This shaft carries a worm wheel inside an oil-filled gearbox and, outside it, a gear that users swap to change a feeder's speed.

Measured from the front face of the ball bearing, backward positive:

- plain bush, 12 mm bore: -34.5 to -24.5, with a blind end at -35;
- bronze worm wheel, 20 mm bore, 6 mm key 18 long: -22.5 to -3;
- ball bearing 17 x 40 x 12: 0 to 12, held by a circlip behind it;
- lip seal for a 17 mm shaft: 16 to 23;
- gear, bore 15 mm with 12 mm across two flats: 43.5 to 55.5, held by a washer and an M10 lock nut;
- cover sheet: 71.

The bearing goes on from the back. Worst running torque is 40 N m, with 970 N sideways at the gear's middle. It turns at up to 82 rpm. We need 3,000 a year.

Everything sits on one line, so I turn the shaft from C45 and grind the nose that runs in the bush and the seats for wheel, bearing and seal.

A 24 mm collar between wheel and bearing locates both. The wheel's seat is 20.03 mm: a press fit that centres the wheel, with the key for the torque. At 40 N m the key presses its shaft slot with about 95 MPa.

The bearing seat is 17.01 mm, but the seal's track behind it is 16.95 mm, so the bearing slides over the track without scratching it. A 3 mm cone from the gear's seat up to the track leads the seal's lip on.

The gear overhangs, so the circlip groove behind the bearing is the section to check for bending. There 970 N at 37.5 mm gives 36 N m on 16.2 mm. With the torque that makes about 120 MPa combined, before the notch. The gear's flats see more: 40 N m on a 15 mm seat, 12 mm across the flats, is about 94 MPa in shear, and with the little bending there about 165 MPa combined. That is still well under C45's yield of about 300 MPa.

Fatigue is the tighter limit. The groove's bending, 87 MPa of its 120, reverses at every turn, and the notch raises it about 2.5 times, to some 220 MPa. Turned C45 endures about 250 MPa, and the steady torque uses up part of that. This leaves too little, so the steel must change to 42CrMo4, quenched and tempered, which endures about 450 MPa.

The gear's seat is 0.2 mm longer than the gear, so the washer clamps on the shoulder. The M10 end stops 0.8 mm short of the cover.

CAD program (CadQuery, mm):

```python
"""Wheel shaft. z runs backward along its axis; the bearing's front face lies at z = 117."""

import cadquery as cq

PLAY = 0.05  # a running fit, taken off the shaft
END_PLAY = 0.2
LEAD_IN = 0.5
MOTOR_AT = (14, 101)
WHEEL_W = 13
WHEEL_BORE = 20
WHEEL_HUB = (34, 6.5)
WHEEL_SEAT = WHEEL_BORE + 0.03  # r6: the wheel is pressed to its collar, which centres the throat on the worm
BEARING_Y = 117
BEARING = (17, 40, 12)
SEAL = (17, 30, 7)
BEARING_JOURNAL = BEARING[0] + 0.01
SEAL_TRACK = SEAL[0] - PLAY
SEAL_CONE = 3
NOSE_D = 12
NOSE_Y = (82, 92.5)
WHEEL_KEY, KEY_DEPTHS = (6, 18), (3.5, 2.8)  # DIN 6885
GEAR_W = 12
SHAFT_D = 15
SHAFT_FLATS = 12
STUD_M = 10
STUD_L = 14.5
ROW_Y = (67.5, 128.5, 143.5)  # only the last counts here: the gear's place is reckoned from it
GEAR_SPACER_L = 17
GEAR_Y = ROW_Y[2] + GEAR_SPACER_L  # the gear's front face


def turned(points):
    """A round piece from the (radius, z) corners of its half section, revolved about z."""
    return cq.Workplane("XZ").polyline(points).close().revolve(360, (0, 0, 0), (0, 1, 0))


def stepped(*steps, start=0, edge=LEAD_IN):
    """The corners of a shaft from (diameter, end) steps, with a chamfer at each end and on each outer shoulder that has room for one."""
    points, z, sizes = [(0, start)], start, [0, *(d for d, _ in steps), 0]
    for (d, end), before, after in zip(steps, sizes, sizes[2:]):
        points += [(d / 2 - edge, z), (d / 2, z + edge)] if d - before > 5 * edge else [(d / 2, z)]
        points += [(d / 2, end - edge), (d / 2 - edge, end)] if d - after > 5 * edge else [(d / 2, end)]
        z = end
    return points + [(0, z)]


WHEEL_END = WHEEL_W / 2 + WHEEL_HUB[1]
GEAR_END = GEAR_Y + GEAR_W + END_PLAY  # the gear's washer seats on this shoulder
WHEEL_FACES = (MOTOR_AT[1] - WHEEL_W / 2, MOTOR_AT[1] + WHEEL_END)
KEY_SEAT = (WHEEL_BORE / 2 - KEY_DEPTHS[0], 0, sum(WHEEL_FACES) / 2)
STUD_RELIEF = (7.7, GEAR_END, 3)  # DIN 76
WHEEL_SHAFT_GROOVES = [(16.2, BEARING_Y + BEARING[2], 1.1), STUD_RELIEF]
WHEEL_SHAFT_PROFILE = [
    *stepped(
        (NOSE_D - PLAY, WHEEL_FACES[0]),
        (WHEEL_SEAT, WHEEL_FACES[1]),
        (24, BEARING_Y),
        (BEARING_JOURNAL, BEARING_Y + BEARING[2]),
        (SEAL_TRACK, GEAR_Y - SEAL_CONE),
        start=NOSE_Y[0] + 0.5,
    )[:-3],
    (SEAL_TRACK / 2, GEAR_Y - SEAL_CONE),
    ((SHAFT_D - PLAY) / 2, GEAR_Y),
    *stepped((SHAFT_D - PLAY, GEAR_END), (STUD_M, GEAR_END + STUD_L))[3:],
]

shaft = turned(WHEEL_SHAFT_PROFILE)
for d, z, width in WHEEL_SHAFT_GROOVES:
    shaft = shaft.cut(turned([(d / 2, z), (d / 2 + 2, z), (d / 2 + 2, z + width), (d / 2, z + width)]))

# two flats for the gear
flat_y = (SHAFT_FLATS - PLAY) / 2
flats = (
    cq.Workplane("XY", origin=(0, 0, GEAR_Y))
    .pushPoints([(0, -flat_y - 10), (0, flat_y + 10)])
    .rect(40, 20)
    .extrude(GEAR_END - GEAR_Y)
)

keyway = (
    cq.Workplane(cq.Plane(origin=KEY_SEAT, xDir=(0, 0, 1), normal=(1, 0, 0)))
    .slot2D(WHEEL_KEY[1], WHEEL_KEY[0])
    .extrude(KEY_DEPTHS[0] + 1)
)

result = shaft.cut(flats).cut(keyway)
```
